- Guides and stops the stay of a parcel box's collection door, and holds the door's upper hinge pin. 3,000 a year.
- Datum: hinge axis; distances run along the door toward its lock edge, and rearward.
- Door: skin's inner face 6.2 in front of the axis; upper flange, 13 deep from the door's face, lies on top of the part. The bend between them has an inside radius of 0.76. The flange at the hinge side, 11.5 deep from the door's face, has its inner face 9.2 from the axis, away from the lock edge.
- Pin: Ø6, fixed upright in the part.
- Stay: a Ø10 spacer runs in the part, 16 behind the axis. It stands at 325 with the door shut and must stop at 151.8, which is 100° open. The stay turns on a second Ø10 spacer, fixed to the cabinet and level with the part: with the door shut it is at 115, 16 behind the axis.
- At the stop the stay pulls toward the hinge with up to 213 N, 27° off the line of travel.
- Outdoors, behind the door.

The spacer's path is a straight line in the door, so a slotted strip does the job. I laser cut it from 1.9 mm stainless 430, because 0.76 sheet would give a Ø10 spacer little to bear on. It is welded under the door's flange before powder coating.

The slot is 10.6 wide. It runs 3 mm past the shut position, so the door closes on its own stops, and its other end is the 100° stop. About 9 mm of metal is left beyond that end, in the direction of the 213 N pull, and 4.7 mm behind the slot.

Beyond the slot the strip narrows to 11 mm, then widens to a pad for the pin, with a Ø6.2 hole. The pad reaches 9 mm from the axis to the rear and to both sides, 1.5 pin diameters. In front the skin allows only 6.2, so the pad lies against it there. A 0.8 mm bevel ground on its upper front edge clears the door's bend.

The model, in OpenSCAD:

```openscad
/*
Stay track. A strip under the door's upper flange. Its tail widens to a pad for the collared pin, which fills the door's corner up to the skin.

The origin is at the middle of the door's width, on its outer face and level with the flange's underside.
x runs toward the hinge, y rearward and z up; the hinge axis is at x = 172, y = 7.
*/

$fn = 96;

T = 0.76;  // panel sheet and its inside bend radius
OPENING = 370;
GAP = 3;
POST_D = 13;
JAMB = OPENING / 2;
EDGE = JAMB - GAP;  // half the door's width
PLAY = 0.6;  // of the spacer in the slot
PIN = 6;
PIN_IN = 7;
PIN_EDGE = 1.5 * PIN;  // from that pin's axis to the free edges of its pad on the track
PAD_BEVEL = 0.8;  // on the pad's front edge, to clear the door's bend
PAD_ANGLE = 45;
LINK_T = 1.9;
SPACER_D = 10;
DOOR_PIVOT = [EDGE - 10, PIN_IN];
DOOR_SWING = 100;
STAY_L = 210;
STAY_Y = 23;
TRACK_D = 33;
STAY_PIVOT = [DOOR_PIVOT.x - 115, STAY_Y];
SLIDER = STAY_PIVOT - [STAY_L, 0];
arm = STAY_PIVOT - DOOR_PIVOT;
SWUNG = DOOR_PIVOT + [arm.x * cos(DOOR_SWING) + arm.y * sin(DOOR_SWING),
                      arm.y * cos(DOOR_SWING) - arm.x * sin(DOOR_SWING)];  // the stay's pivot as the open door has it
SLIDER_END = SWUNG.x - sqrt(pow(STAY_L, 2) - pow(SWUNG.y - STAY_Y, 2));

left = SLIDER.x - 15;
slot = SPACER_D + PLAY;
neck = DOOR_PIVOT.x - 2 * PIN_EDGE;
pad = DOOR_PIVOT.x - PIN_EDGE;
tail = DOOR_PIVOT.x + PIN_EDGE;
rear = DOOR_PIVOT.y + PIN_EDGE;
run_start = SLIDER.x - 3;
run_end = SLIDER_END - PLAY / 2;

module bevel() {
    translate([DOOR_PIVOT.x, T, -PAD_BEVEL])
        rotate([PAD_ANGLE, 0, 0])
            translate([-2 * PIN_EDGE, -LINK_T, 0])
                cube([4 * PIN_EDGE, 2 * LINK_T, LINK_T]);
}

// rounds outer and inner corners alike
module fillet(r) {
    offset(r = r) offset(delta = -r)
        offset(r = -r) offset(delta = r)
            children();
}

module track() {
    difference() {
        translate([0, 0, -LINK_T])
            linear_extrude(LINK_T)
                difference() {
                    fillet(3)
                        polygon([[left, 2], [neck, 2], [pad, T], [tail, T], [tail, rear], [pad, rear], [neck, POST_D],
                                 [SLIDER_END + 25, POST_D], [SLIDER_END + 10, TRACK_D], [left, TRACK_D]]);
                    hull()
                        for (x = [run_start, run_end])
                            translate([x, STAY_Y]) circle(d = slot);
                    translate(DOOR_PIVOT) circle(d = PIN + 0.2);
                }
        bevel();
    }
}

track();
```
